- Holds 50 litres of spray liquid on a drone and carries its pumps.
- Datum: the frame's centre at ground level; x forward, z up.
- It is lowered through a frame opening from x = −265 to 87 and y = ±183, 10 mm less at the rear corners, between z = 501 and 551. Above the frame, folded arms leave y = ±250. The limit at x = 87 is the back of the battery, which stands from z = 447 to 612 and is lifted out upward. Its bay stays open below for the catalogue pack, 330 mm high, so the limit holds from z = 282 up.
- The hose and cables of each rear arm come inward out of the frame at (−280, ±175, 476). The hose turns down and forward round the tank's rear corner. The cables turn forward round it and run close under the rails, where they leave y = ±168, and their clamps at x = 8 leave ±163.
- Support: three plates, 88 by 34 mm, with their tops at z = 586, centred on (30, ±190) and (−272, 0). Each has two M5 holes, 40 mm apart and 5 mm inboard of its centre. They stand on weighing cells.
- Two pumps, 53 mm deep with their feet, go in and out with the tank. Their feet have M5 slots at x = −83 and −17, z = 338 and 372.
- A flow meter hangs under the tank on two M5 screws, 84 mm apart.
- Filler 100 mm wide, below z = 800. Outlet 25 mm wide, at the lowest point, not under z = 180.
- Load: 510 N of liquid, 2 g at landing.
- Farm chemicals, sun, 0 to 40 °C. 200 a year.

Fifty litres don't fit below the frame's opening alone. The trunk hangs through it, and wider shoulders above add volume and rest on the plates.

HDPE stands up to the chemicals, and to the sun if the grade is UV-stabilised, which the order must name. At 200 a year I mould it rotationally: the tool is cheap and the hollow has no seam to weld. The wall is 3.2 mm. The mould parts into left and right halves, so the stiffening bead on the back is raised, and the rear support recess runs right across; both then draw.

Pumps on plain flanks would catch the rails. They sit in hollows with their seats at y = ±112, so they end at 165, inside the opening's 183 and the cables' 168.

The belly falls 12° toward the outlet, so the last liquid runs there. The filler's deck has a sunk, bevelled seat that centres its gasket.

Screws through the wall would leak. The tank has 26 moulded blind pockets, 8 mm wide and 12.5 mm deep, for M5 inserts pressed in hot. Twenty hold plates, pumps, meter and filler; six are spare. Only the pumps' eight lie along the mould's draw. The pins that form the other 18 are pulled before the mould opens, and a loose plate in the mould forms the filler's sunk seat.

The part in FreeCAD (millimetres):

```python
"""Tank."""

import FreeCAD as App
import Part
from FreeCAD import Vector
from math import cos, dist, radians, tan

BOTH = (1, -1)
X, Y, Z = Vector(1, 0, 0), Vector(0, 1, 0), Vector(0, 0, 1)
SIDE_VIEW = App.Rotation(X, 90)  # sketches in x and z; its normal is -y
END_VIEW = App.Rotation(Vector(1, 1, 1), 120)  # sketches in y and z; its normal is x
BOX_H = 50
BEAM_X, RAIL_Y, FRAME_Z = 280, 198, 526
FRAME_TOP = FRAME_Z + BOX_H / 2
CELL_X = 30
CELL_H = 18
BUTTON_IN = 8
BUTTON_H = 14
TANK_WALL, SHOULDER_Z, HAUNCH_Z, SUMP_Z, TANK_BACK, RECESS_Y = 3.2, 586, 558, 185, -250, 112
BELLY_SLOPE = 12
BELLY = ((-110, SUMP_Z), (78, SUMP_Z + 188 * tan(radians(BELLY_SLOPE))))
FLANK = ((148, 258), (157, 400))
TANK_TOP = ([(-268, HAUNCH_Z), (82, HAUNCH_Z), (82, 655), (40, 722), (-268, 722), (-310, 675), (-310, 606)],
            [(174, HAUNCH_Z), (216, 606), (216, 668), (192, 704), (140, 722)], [(-310, 135), (-232, 216), (-18, 216), (60, 210), (82, 184)], 12)
TANK_BODY = ([(-205, SUMP_Z), *BELLY, (78, 470), (62, 570), (62, 640), (TANK_BACK, 640), (TANK_BACK, 275)],
             [(95, SUMP_Z), *FLANK, (157, 640)], [(TANK_BACK, 120), (-220, 157), (50, 157), (78, 130)], 14)
BEAD, BEAD_H, BEAD_FLANK = [(43, 282), (20, 530)], 5, 65  # half its outline from behind (y, z); raised, not sunk, so that the mould's halves draw
CELL_RECESS = (56, 68)  # half its width at the shoulder and at the haunch
TOP_FACET, BODY_FACET = ((-271, 175, 622), (-7, 7, -10)), ((-250, 120, 385), (-6, 5, -1))  # a point and the normal
SCOOP, SCOOP_Z = [(-270, 78), (-236, 112), (-216, 180), (-300, 180)], (392, 548)
RECESS = (-112, 8, 440)  # the floor's rear, front and top
NECK_AT, NECK_LEAN, NECK, NECK_R, NECK_EDGE, FILLER_D = (-192, 0, 745), BELLY_SLOPE, (140, 180), 40, 5.5, 100
COLLAR_FLOOR = (1, 4)
COLLAR_GASKET = (FILLER_D + 2, FILLER_D + 14, 6)
COLLAR_SQUEEZE = 2.2
DECK_SEAT_D, DECK_SEAT_DEPTH = COLLAR_GASKET[1], COLLAR_GASKET[2] - COLLAR_SQUEEZE - COLLAR_FLOOR[0]  # sunk round the filler; its flank of 45 degrees centres that gasket
FILLER_SCREWS = [(sx * 40, sy * 60) for sx in BOTH for sy in BOTH]
OUTLET_X = -155
OUTLET_D = 25
TANK_POCKET = (8, 12.5, 2)
PAD_SIZE, PAD_SCREW, PAD_SCREW_IN = (88, 34, 3), 20, 5
PUMP_X = -50
PUMP_EAR = (33, 338, 372)
METER_X = 15
METER_SCREW = 42


def outline(points, by=0):
    """A face through corners (x, y) or (x, y, radius), with its sides moved inward by a distance."""
    turn = sum(a[0] * b[1] - a[1] * b[0] for a, b in zip(points, [*points[1:], points[0]]))
    points = list(points) if turn > 0 else list(points[::-1])
    corners = []
    for before, here, after in zip([points[-1], *points[:-1]], points, [*points[1:], points[0]]):
        corner = Vector(here[0], here[1], 0)
        u = (corner - Vector(before[0], before[1], 0)).normalize()
        v = (Vector(after[0], after[1], 0) - corner).normalize()
        corner = corner + (Z.cross(u) + Z.cross(v)) * (by / (1 + u.dot(v)))
        if len(here) > 2:
            r, half = here[2] - by, u.getAngle(v) / 2
            middle = corner + (v - u).normalize() * (r / cos(half) - r)
            corners.append((corner - u * (r * tan(half)), middle, corner + v * (r * tan(half))))
        else:
            corners.append((corner,))
    edges = []
    for corner, following in zip(corners, [*corners[1:], corners[0]]):
        if len(corner) > 1:
            edges.append(Part.Arc(*corner).toShape())
        edges.append(Part.LineSegment(corner[-1], following[0]).toShape())
    return Part.Face(Part.Wire(edges))


def centred(w, h, r):
    return outline([(-w / 2, -h / 2, r), (w / 2, -h / 2, r), (w / 2, h / 2, r), (-w / 2, h / 2, r)])


def about_x(half):
    return [*half, *((p[0], -p[1], *p[2:]) for p in half[::-1])]


def about_y(half):
    return [*half, *((-p[0], *p[1:]) for p in half[::-1])]


def placed(shape, place):
    return shape.transformed(place.toMatrix())


def prism(face, start, end, view=App.Rotation()):
    """Extrudes a sketch from start to end along the view's normal."""
    solid = placed(face, App.Placement(Vector(0, 0, start), App.Rotation())).extrude(Z * (end - start))
    return placed(solid, App.Placement(Vector(), view))


def turned(profile):
    """Revolves corners (diameter, z) about z."""
    face = outline([(p[0] / 2, *p[1:]) for p in profile])
    return placed(face, App.Placement(Vector(), SIDE_VIEW)).revolve(Vector(), Z, 360)


def trimmed(solid, at, normal, by):
    """Cuts away what lies beyond a plane that is first moved back by a distance."""
    beyond = Part.makeBox(2000, 2000, 2000, Vector(-1000, -1000, -by))
    return solid.cut(placed(beyond, facing(at, normal)))


def faceted(side, front, plan, radius, inset, facet):
    """The body common to three outlines, with all edges rounded, less a skin of inset; a facet bevels a corner on each side."""
    core = prism(outline(about_y(front), radius), min(side)[0], max(side)[0], END_VIEW)
    core = core.common(prism(outline(side, radius), -1000, 1000, SIDE_VIEW))
    core = core.common(prism(outline(about_x(plan), radius), -1000, 1000)).removeSplitter()
    for s in BOTH:
        at, normal = ((x, s * y, z) for x, y, z in facet)
        core = trimmed(core, at, normal, radius)
    return core.Solids[0].makeOffsetShape(radius - inset, 1e-4, inter=True)


def facing(at, up):
    """The place of a screw, nut or washer whose axis points up."""
    return App.Placement(Vector(*at), App.Rotation(Z, Vector(*up)))


def spun(at, axis=Z, angle=0):
    return App.Placement(Vector(*at), App.Rotation(axis, angle))


NECK_PLACE = spun(NECK_AT, Y, -NECK_LEAN)
METER_PLACE = spun((METER_X, 0, SUMP_Z + (METER_X - BELLY[0][0]) * tan(radians(BELLY_SLOPE))), Y, -BELLY_SLOPE)
CELL_PLACES = [spun((CELL_X, RAIL_Y, FRAME_TOP)), spun((CELL_X, -RAIL_Y, FRAME_TOP), Z, 180), spun((-BEAM_X, 0, FRAME_TOP), Z, 90)]
PAD_PLACES = [cell * spun((0, -BUTTON_IN, CELL_H + BUTTON_H)) for cell in CELL_PLACES]
PAD_NUTS = [pad * facing((s * PAD_SCREW, -PAD_SCREW_IN, PAD_SIZE[2]), (0, 0, -1)) for pad in PAD_PLACES for s in BOTH]
PUMP_NUTS = [facing((PUMP_X + s * PUMP_EAR[0], side * RECESS_Y, z), (0, side, 0)) for side in BOTH for s in BOTH for z in PUMP_EAR[1:]]
METER_NUTS = [METER_PLACE * facing((0, s * METER_SCREW, 0), (0, 0, -1)) for s in BOTH]
FILLER_NUTS = [NECK_PLACE * spun((x, y, 0)) for x, y in FILLER_SCREWS]


def on_flank(x, z, side):
    (y0, z0), (y1, z1) = FLANK
    return facing((x, side * (y0 + (y1 - y0) * (z - z0) / (z1 - z0)), z), (0, side * (z1 - z0), y0 - y1))


SPARE_NUTS = [*(facing((TANK_BACK, s * 72, z), (-1, 0, 0)) for s in BOTH for z in (296, 420)), *(on_flank(-172, 338, s) for s in BOTH)]
USED_NUTS = PAD_NUTS + PUMP_NUTS + METER_NUTS + FILLER_NUTS


def tank_pocket():
    d, depth, r = TANK_POCKET
    return turned([(0, -depth), (d, -depth, r), (d, 0), (0, 0)])


def pump_recess(inset):
    """The left flank's hollow, open downward, with walls at 45 degrees behind and above and steeper in front."""
    back, front, top = RECESS
    plan = [(back, RECESS_Y), (front, RECESS_Y), (front + 40, RECESS_Y + 100), (back - 100, RECESS_Y + 100)]
    section = [(RECESS_Y, 100), (RECESS_Y, top), (RECESS_Y + 100, top + 100), (RECESS_Y + 100, 100)]
    recess = prism(outline(plan, -inset), 100, top + 120).common(prism(outline(section, -inset), -400, 400, END_VIEW))
    edges = [e for e in recess.Edges if e.CenterOfMass.y < RECESS_Y + 90 and e.CenterOfMass.z > 110]
    return recess.makeFillet(8 + inset, edges)


def corner_scoop(inset):
    """The hollow in the left rear corner, where the hose comes down from the arm."""
    low, high = SCOOP_Z
    scoop = prism(outline(SCOOP, -inset), low - 30 - inset, high + 28 + inset)
    for z, s in zip(SCOOP_Z, BOTH):
        scoop = trimmed(scoop, (*SCOOP[1], z), (1, -0.6, -s), -inset)
    edges = [e for e in scoop.Edges if min(dist(SCOOP[1], (v.X, v.Y)) for v in e.Vertexes) < 1 + 1.2 * inset]
    return scoop.makeFillet(6 + inset, edges)


def tank_top(inset):
    """The shoulders, with a recess over each load cell."""
    top, foot = CELL_RECESS
    part = faceted(*TANK_TOP, inset, TOP_FACET)
    for x, s in ((CELL_X, -1), (TANK_BACK, 1)):  # the rear recess runs right across, so that the mould's halves draw
        recess = [(x + s * (2 * foot - top), 2 * HAUNCH_Z - SHOULDER_Z), (x + s * top, SHOULDER_Z, 6), (x - s * 100, SHOULDER_Z), (x - s * 100, 500)]
        part = part.cut(prism(outline(recess, -inset), -300, 300, SIDE_VIEW))
    return part


def tank_trunk(inset):
    """What hangs through the frame, with a tapered bead down its back."""
    part = faceted(*TANK_BODY, inset, BODY_FACET)
    foot = inset * tan(radians(45 - BEAD_FLANK / 2))
    crest = foot + BEAD_H * tan(radians(BEAD_FLANK))
    wires = [placed(outline(about_y(BEAD), by).OuterWire, App.Placement(Vector(x, 0, 0), END_VIEW))
             for by, x in ((foot, TANK_BACK + inset), (crest, TANK_BACK + inset - BEAD_H))]
    return part.fuse(Part.makeLoft(wires, True, True)).removeSplitter()


def boxed_faces(shape):
    """The faces, each with a box slightly larger than itself."""
    faces = []
    for face in shape.Faces:
        box = face.BoundBox
        box.enlarge(0.01)
        faces.append((face, box))
    return faces


def touches(point, faces):
    return any(box.isInside(point) and Part.Vertex(point).distToShape(face)[0] < 1e-3 for face, box in faces)


def joined(body, part, radius):
    """Fuses a part to the body and rounds the seam between them."""
    both = body.fuse(part).removeSplitter()
    body_faces, part_faces = boxed_faces(body), boxed_faces(part)
    seam = []
    for e in both.Edges:
        if e.Degenerated:
            continue
        middle = e.valueAt((e.FirstParameter + e.LastParameter) / 2)
        if touches(middle, part_faces) and touches(middle, body_faces):
            seam.append(e)
    return both.makeFillet(radius, seam)


def tank_body(inset=0):
    neck = prism(centred(NECK[0] - 2 * inset, NECK[1] - 2 * inset, NECK_R - inset), -70, -inset)
    neck = neck.makeFillet(NECK_EDGE - inset, [e for e in neck.Edges if e.CenterOfMass.z > -inset - 0.01])
    seat, floor = DECK_SEAT_D + 2 * inset * tan(radians(45 / 2)), -inset - DECK_SEAT_DEPTH
    neck = neck.cut(turned([(0, floor), (seat, floor), (seat + 2 * DECK_SEAT_DEPTH, -inset), (0, -inset)]))
    body = tank_top(inset)
    for part, radius in ((tank_trunk(inset), 4), (placed(neck, NECK_PLACE), 2)):
        body = joined(body, part, radius + inset)
    for hollow in (pump_recess(inset), corner_scoop(inset)):
        body = body.cut([hollow, hollow.mirror(Vector(), Y)])
    return body


d, floor = TANK_POCKET[0] + 2 * TANK_WALL, -TANK_POCKET[1] - TANK_WALL
boss = turned([(0, floor), (d, floor, TANK_POCKET[2] + TANK_WALL), (d, -5.5), (d + 3.5, -1), (0, -1)])
pocket = tank_pocket()
filler = Part.makeCylinder(FILLER_D / 2, DECK_SEAT_DEPTH + TANK_WALL + 1, Vector(*NECK_AT), NECK_PLACE.Rotation.multVec(Vector(0, 0, -1)))
outlet = Part.makeCylinder(OUTLET_D / 2, TANK_WALL + 1, Vector(OUTLET_X, 0, SUMP_Z), Z)
tank = tank_body().cut(tank_body(TANK_WALL))
tank = tank.multiFuse([placed(boss, place) for place in USED_NUTS + SPARE_NUTS]).removeSplitter()
tank = tank.cut([*(placed(pocket, place) for place in USED_NUTS + SPARE_NUTS), filler, outlet])

result = tank
Part.show(result)
```
